An upright electronics plate, about 3 kg with its units, is screwed down along its foot only and would sway at the top. Give its two upper ends a fixing on the bulkheads of the vehicle's pedestal.

Take the bulkhead's outer face and the ground as datum. The bulkhead is 3 mm sheet with a bend of 3 mm inside radius, and its top flange, upper face at 251 mm, reaches 30 mm inward. You may notch that flange. The plate ends in a flat tongue that hangs square to the bulkhead, 220 to 240 mm high, and comes down from above. Its M5 screw is 22.5 mm in from the datum face, 230 high, and is driven from the side.

Shocks at door sills, taken as 5 g, put about 40 N on each screw. There are two plates with two ends each, so 800 a year.

The load is small; what matters is a thread in the right place that needs no nut behind it. A flat piece of 4.76 mm S235 does that: tapped straight through, it gives M5 six pitches of thread.

The piece is about 27 by 28 mm and fills the corner under the flange, so it can be welded to both wall and flange. Its upper corner is cut off by 4 mm to clear the bulkhead's inside bend. A tenon 12 mm wide rises into a notch in the flange and lies against the notch's side, which sets the brace square and in place without a fixture. It stops 1 mm below the flange's top, out of the deck's way.

It is laser cut with no folds, tumbled to take off the burrs, then welded in and painted with the tub.

CAD program (FreeCAD, mm):

```python
"""Plate brace. Welded under a bulkhead's flange, with its tenon against the side of the notch there; it holds the top of an electronics plate."""

import FreeCAD as App
import Part
from FreeCAD import Vector

FRAME_T = 3.04
HEAVY = 4.76
DECK_Z = 251
BULKHEAD_FLANGE = 30
BRACE_LOW, BRACE_TENON, BRACE_SCREW_IN, BRACE_SCREW_Z = 222, 12, 22.5, 230

back, tip, under, clear = -FRAME_T, -BULKHEAD_FLANGE, DECK_Z - FRAME_T, FRAME_T + 1
points = [(tip, BRACE_LOW), (back, BRACE_LOW), (back, under - clear), (back - clear, under), (tip + BRACE_TENON, under), (tip + BRACE_TENON, DECK_Z - 1), (tip, DECK_Z - 1)]
outline = Part.makePolygon([Vector(x, -HEAVY / 2, z) for x, z in points + points[:1]])
brace = Part.Face(outline).extrude(Vector(0, HEAVY, 0))

corner = Vector(tip, 0, BRACE_LOW)
brace = brace.makeFillet(3, [e for e in brace.Edges if e.CenterOfMass.isEqual(corner, 0.001)])

hole = Part.makeCylinder(5 / 2, HEAVY, Vector(-BRACE_SCREW_IN, -HEAVY / 2, BRACE_SCREW_Z), Vector(0, 1, 0))
brace = brace.cut(hole)

result = brace
Part.show(result)
```
